The pump handle of a workshop press is a painted steel tube, 22 mm outside and 16 mm inside, and its free end needs something to hold. A user pushes down there with around 330 N, stroke after stroke, often with oily hands. The same person also pulls the handle lengthwise out of its socket by this end, so it mustn't slip off. It should go on by hand at assembly. 3,000 are wanted each year.

Oily hands call for nitrile rubber, which oil doesn't swell much. It is moulded in one piece and pushed onto the tube.

It holds by stretch alone. The bore is 21.4 mm at the mouth and 21 mm at the closed end, against a 22 mm tube, so it starts easily and grips harder the further it goes. The end wall is 3 mm thick, with a 5 mm hole in its middle.

The length of 92 mm gives a whole hand its place. Outside, the grip widens from 24.5 mm at the mouth to 26 mm at the end, which helps the hand when it pulls the handle out. The bore's own taper helps the rubber off the mould's core. The outer edge of the end is rounded to 3 mm for the palm.

The model, in CadQuery:

```python
"""Grip. The handle's end lies on z = 0."""

import cadquery as cq

GRIP_D, GRIP_MOUTH_D, GRIP_L, GRIP_END, GRIP_VENT = 26, 24.5, 92, 3, 5
GRIP_MOUTH_BORE, GRIP_END_BORE = 21.4, 21  # stretched over the tube

mouth = GRIP_END - GRIP_L
grip = (
    cq.Workplane("XZ")
    .polyline([
        (GRIP_MOUTH_BORE / 2, mouth), (GRIP_MOUTH_D / 2, mouth), (GRIP_D / 2, GRIP_END),
        (GRIP_VENT / 2, GRIP_END), (GRIP_VENT / 2, 0), (GRIP_END_BORE / 2, 0),
    ])
    .close()
    .revolve(360, (0, 0, 0), (0, 1, 0))
    .faces(">Z")
    .edges(cq.selectors.RadiusNthSelector(-1))
    .fillet(GRIP_END)
)

result = grip
```
